- Closes the underside of a robot's cast base against dust and splashes. A loop of cables rests on its inner side and slides there in grease as the robot turns.
- Datum: the robot's turning axis, x forward. The opening is symmetrical about x. Its corners (x, y) are (287, 167), (167, 167), (167, 285), (-167, 285), (-167, 187), (-405, 187). Outer corners have radii of 12 (front) and 8, inner ones 48.
- A milled ledge 24 wide runs round inside the opening, 14 above the floor.
- The ledge has M6 threads at (275, ±52), (275, ±155), (173, ±173), (±155, ±273), (±52, ±273), (-173, ±193), (-283, ±175), (-393, ±175) and (-393, ±58).
- A rubber gasket on the ledge is 1.7 thick when squeezed.
- Nothing may touch the floor.
- 1,000 a year.

The cover has to press a gasket evenly round a long, stepped rim, and it has only 14 mm of height above the floor. A flat plate does this. It is laser cut from S235, which needs no tool for the outline, and painted.

The outline follows the opening with 2 mm of clearance all round, which makes it 688 by 566 mm.

The plate is 4 mm thick. Gasket, plate and the 6 mm head of an M6 screw add up to 11.7 mm, so the heads stay 2.3 mm off the floor. A 2 mm plate would have an eighth of the stiffness between screws that stand up to 117 mm apart, and the gasket would be pressed less there.

The 22 holes are 6.6 mm, to take up the tolerance of the base's threads. The inner face stays flat, with no ribs or folds, so the cables find nothing to catch on.

The model, in CadQuery:

```python
"""Bottom cover."""

import cadquery as cq

CLEAR = {6: 6.6}
BASE_HALF = 305
BASE_REAR = -425
BASE_WAIST = 185
BASE_WALL = 16
BOX_HALF = 205
BOTTOM_T = 4
BOTTOM_SCREWS = tuple(
    (x, s * y)
    for x, y in (
        (275, 52), (275, 155), (173, 173),
        (155, 273), (52, 273), (-52, 273), (-155, 273),
        (-173, 193), (-283, 175), (-393, 175), (-393, 58),
    )
    for s in (-1, 1)
)


def base_plan(by=0):
    half, waist, box = BASE_HALF - by, BASE_WAIST - by, BOX_HALF - by
    end, rear = half - 2, BASE_REAR + 2 + by
    side = [(half, waist), (waist, waist), (waist, end), (-waist, end), (-waist, box), (rear, box)]
    return side + [(x, -y) for x, y in side[::-1]]


def bottom_sheet():
    """It shuts the base from below, and the slack of the cables slides on its inner face in grease. That face is at z = 0, and z points down to the floor."""
    by = BASE_WALL + 4
    waist, box = BASE_WAIST - by, BOX_HALF - by
    inner_corners = cq.selectors.BoxSelector(
        (-waist - 1, -box - 1, -1), (waist + 1, box + 1, BOTTOM_T + 1)
    )
    sheet = (
        cq.Workplane("XY")
        .polyline(base_plan(by)).close()
        .extrude(BOTTOM_T)
        .edges("|Z").edges(inner_corners).fillet(30 + by)
        .edges("|Z and >X").fillet(30 - by)
        .edges("|Z and (<X or >Y or <Y)").fillet(26 - by)
    )
    screws = (
        cq.Workplane("XY")
        .pushPoints(BOTTOM_SCREWS)
        .circle(CLEAR[6] / 2)
        .extrude(BOTTOM_T)
    )
    return sheet.cut(screws)


result = bottom_sheet()
```
